An angle sensor sits in the middle of a hub motor, with strong rotor magnets from 52 mm radius outward and motor currents close by. It needs a shield that turns with the wheel's cover.

Zero is the fixed axle's end, plus is outward. The aluminium cover has a 28 mm bore that ends at 11.3 mm on a ledge 1.5 mm wide. Inside, a fixed sensor board 18 mm across has its outer face at 4.2 mm, with the chip on that face. The encoder magnet, 6 mm across, turns with its face at 7 mm. A non-magnetic bush carries it; the bush will be pressed into your part and made to suit. Keep the shield well away from the magnet's sides, so that it doesn't weaken its field. Some condensation is possible. We need 30,000 a year.

Stray field has to be led round the sensor, so the part is a closed cup of soft steel. It is turned from free-cutting 11SMnPb30 bar and zinc plated against condensation.

The outside is 28.04 mm, a press of 0.02 mm a side in the cover, and the floor rests on the ledge. Walls and floor are 1 mm thick. The 26 mm bore keeps the steel 10 mm from the magnet's sides and leaves 4 mm round the fixed board.

The cup is 8.3 mm long. Its mouth therefore lies at 3 mm, 1.2 mm behind the board's outer face, so the chip and the magnet are both inside it.

The part in CadQuery (millimetres):

```python
"""Shield cup, z = 0 on the outer face of its floor, 11.3 beyond the axle's end; +z is outward."""

import cadquery as cq

PRESS = 0.02  # interference, a side
LEAD_IN = 0.5
CUP_R, CUP_T, CUP_L = 14, 1, 8.3

r, inner = CUP_R + PRESS, CUP_R - CUP_T
outside = [(r, -CUP_L), (r, -LEAD_IN), (r - LEAD_IN, 0)]
inside = [(inner, -CUP_T), (inner, 0.3 - CUP_L), (inner + 0.3, -CUP_L)]

result = (
    cq.Workplane("XZ")
    .polyline([*outside, (0, 0), (0, -CUP_T), *inside])
    .close()
    .revolve(360, (0, 0, 0), (0, 1, 0))
)
```
